This part holds the motor and the driven end of a robot vacuum's brush roller. Datum: floor under the robot's centre; x left, y rear. Places are (y, z).

- Roller shaft: 6 mm, axis (-80, 25), in two 13 x 5 mm ball bearings. Its pulley starts at x = 146.5.
- Motor: 36 mm across, 230 g, inboard, axis (-126.8, 57.8). It has a 13 mm boss and two M3 holes at radius 12.5, square to the line between the axes.
- A 6 mm belt runs at x = 151. Its tension must be adjustable. Shaft pull: 50 N in a jam.
- The robot's floor is at z = 18, with screws of 2.9 mm from below at x = 140.8, y = -104 and -55.5. Under the shaft and its pulley it is open from y = -99 to -61.
- The brush tunnel's end wall, at x = 136.5, has an 18.9 mm opening round the shaft. Beside it a screw boss at (-114, 31) ends at x = 137.5.
- Another motor, 28 across, lies outboard of x = 143 at (-76, 74). It swings with its wheel and comes up to 1 mm nearer.
- Grit and hair. 10,000 a year.

Belt tension depends on two axes staying 57 mm apart, so one piece carries both. PA6-GF30 keeps its shape under steady pull, and it can be moulded with the feet in place.

The body is a 3 mm plate at x = 137.5 to 140.5. An 18.6 mm sleeve crosses it with a bearing in each end, their centres 7 mm apart. The belt runs 7 mm beyond the outer one, so 50 N of pull puts 50 x 14 / 7 = 100 N on it, which a bearing of this size takes. The seats are moulded small and bored, to keep the two in line.

The motor's boss and screws sit in slots 1.6 mm longer than they are wide, along the line between the axes, and that sets the belt. Two flanges, 9 mm high, run beside the belt's spans and stop the plate bending toward the roller. The upper one passes about 6 mm below the neighbouring motor, and 5 mm when that motor's wheel is pushed right up. Two bosses stand on the floor, and a third hole ties the plate to the tunnel.

The model, in CadQuery:

```python
"""Motor bracket."""

import math
import cadquery as cq


def toward(start, length, angle):
    return start[0] + length * math.cos(math.radians(angle)), start[1] + length * math.sin(math.radians(angle))


def slope(angle):
    return math.tan(math.radians(angle))


WALL = 3.5
DRAFT = 1.0
BOSS, PILOT, CLEAR = 6.6, 2.3, 3.3  # for 2.9 thread-forming screws
SEAT_FIT = 0.03  # a bearing seat is bored so much under its ring
FLOOR_Z = 14.5
FLOOR_TOP = FLOOR_Z + WALL
ROLLER_AT = (-80, 25)
BRACKET_X = (137.5, 140.5)
DRIVE_SLEEVE_X = (134.5, 146.5)
DRIVE_SEAT_DEPTH = 5
BELT_ANGLE = 145
BELT_CENTRES = 57.1  # for a belt of 90 teeth
ROLLER_MOTOR_AT = toward(ROLLER_AT, BELT_CENTRES, BELT_ANGLE)
BRACKET_SCREWS, BRACKET_TIE = [(140.8, -104), (140.8, -55.5)], (-114, 31)  # up through the floor, as (x, y); into the brush tunnel, as (y, z)
BRACKET_FLANGES, FLANGE_H = [((-56, 35.2), (-113.5, 73.2)), ((-107.5, 20.4), (-141, 41.5))], 9  # along the belt's two spans
SLEEVE_D = 18.6


def turned(profile):
    """A solid turned about the roller's axis, from points (x, radius)."""
    return cq.Workplane("XY", origin=(0, *ROLLER_AT)).polyline(profile).close().revolve(360, (0, 0, 0), (1, 0, 0))


def flange(a, b, width, start, end):
    """A rib along the line from a to b, narrowing by its draft."""
    length, inset = math.dist(a, b), (end - start) * slope(DRAFT)
    middle = (start, (a[0] + b[0]) / 2, (a[1] + b[1]) / 2)
    return (
        cq.Workplane(cq.Plane(middle, (0, b[0] - a[0], b[1] - a[1]), (1, 0, 0)))
        .rect(length, width)
        .workplane(offset=end - start)
        .rect(length - 2 * inset, width - 2 * inset)
        .loft(ruled=True)
    )


def make_motor_bracket():
    (x0, x1), (s0, s1) = BRACKET_X, DRIVE_SLEEVE_X
    y, z = ROLLER_MOTOR_AT
    side = cq.Workplane("YZ", origin=(x0, 0, 0))

    # plate
    rounded = [(-53, 36, 6), (y + 12, z + 19, 10), (y - 19, z + 19, 16), (y - 19, z - 16, 10)]
    corners = [(-53, FLOOR_TOP + 0.3), *[p[:2] for p in rounded], (-108, FLOOR_TOP + 0.3)]
    bracket = side.polyline(corners).close().extrude(x1 - x0)
    for cy, cz, radius in rounded:
        bracket = bracket.edges(cq.selectors.NearestToPointSelector(((x0 + x1) / 2, cy, cz))).fillet(radius)

    # bearing sleeve, screw bosses and flanges
    r, middle = SLEEVE_D / 2, x0 + 1
    bracket = bracket.union(turned([
        (s0, 0),
        (s0, r - (middle - s0) * slope(DRAFT)),
        (middle, r),
        (s1, r - (s1 - middle) * slope(DRAFT)),
        (s1, 0),
    ]))
    bracket = bracket.union(
        cq.Workplane("XY", origin=(0, 0, FLOOR_TOP)).pushPoints(BRACKET_SCREWS).circle((BOSS + 0.4) / 2).extrude(13)
    )
    for a, b in BRACKET_FLANGES:
        bracket = bracket.union(flange(a, b, 2.2, x1 - 0.5, x1 + FLANGE_H))

    # bore with a press seat at each end, each with a lead-in chamfer
    seat, mouth, bore = (13 - SEAT_FIT) / 2, (13 + 0.8) / 2, 11 / 2
    lead = mouth - seat
    bracket = bracket.cut(turned([
        (s0, 0),
        (s0, mouth),
        (s0 + lead, seat),
        (s0 + DRIVE_SEAT_DEPTH, seat),
        (s0 + DRIVE_SEAT_DEPTH, bore),
        (s1 - DRIVE_SEAT_DEPTH, bore),
        (s1 - DRIVE_SEAT_DEPTH, seat),
        (s1 - lead, seat),
        (s1, mouth),
        (s1, 0),
    ]))

    bracket = bracket.cut(side.pushPoints([BRACKET_TIE]).circle(CLEAR / 2).extrude(x1 - x0))

    # slots, so that the motor tightens the belt
    bracket = bracket.cut(
        side.pushPoints([ROLLER_MOTOR_AT])
        .slot2D(1.6 + 13.1, 13.1, BELT_ANGLE)
        .pushPoints([toward(ROLLER_MOTOR_AT, 12.5, BELT_ANGLE + a) for a in (90, 270)])
        .slot2D(1.6 + 3.3, 3.3, BELT_ANGLE)
        .extrude(x1 - x0)
    )

    # cored holes for the thread-forming screws
    pilot_r, depth = (PILOT + 0.08) / 2, 11 + 0.1
    for at in BRACKET_SCREWS:
        bracket = bracket.cut(cq.Workplane(obj=cq.Solid.makeCone(
            pilot_r, pilot_r - depth * slope(0.55), depth, cq.Vector(*at, FLOOR_TOP - 0.1), cq.Vector(0, 0, 1)
        )))
    return bracket


result = make_motor_bracket()
```
